- Two M6 screws pull a welding torch down onto a cast aluminium holder. This part lies under the holder, between it and the screw heads.
- Datum: middle between the screws, which are 32 mm apart.
- Holder's lower face: flat, 28 mm wide, from 32 mm behind the datum to 34 mm ahead. It is 22 mm thick there, and its aluminium yields at 165 MPa.
- The screws are 35 mm long; the torch needs at least 8 mm of each in its threads.
- Each screw is tightened to about 9 kN. Heads are 10 mm in diameter.
- Close to the arc: heat and spatter. The torch is changed often.
- To be made: 1,500 a year.

Without this plate, each screw head would bear on a ring of π/4 × (10² − 6.6²) = 44 mm². At 9 kN that is about 200 MPa, and the aluminium would yield a little at every torch change.

A 4 mm steel plate spreads the force to a circle of roughly 18 mm: 9,000 / 220 mm² = 41 MPa. It also leaves 35 − 4 − 22 = 9 mm of screw in the torch, just over the 8 mm required, so it can't be much thicker.

The plate is 56 × 28 mm, as wide as the holder's face, and carries both screws on 6.6 mm holes. S235 withstands heat and spatter and is laser-cut flat. It is blackened, a thin finish that doesn't creep under the screw heads as paint would.

CAD program (CadQuery, mm):

```python
"""Torch clamp plate. The datum, middle between the screws, is at x = 278, y = 0, and x runs ahead.
The screw heads bear on the face z = 0, and the holder lies on the face z = 4."""

import cadquery as cq

MOTOR_PLATE = 4
TORCH_SCREWS = [(262, 0), (294, 0)]

result = (
    cq.Workplane("XY", origin=(278, 0, 0))
    .box(56, 28, MOTOR_PLATE, centered=(True, True, False))
    .edges("|Z")
    .fillet(3)
    .faces(">Z")
    .workplane(origin=(0, 0, 0))
    .pushPoints(TORCH_SCREWS)
    .hole(6.6)
)
```
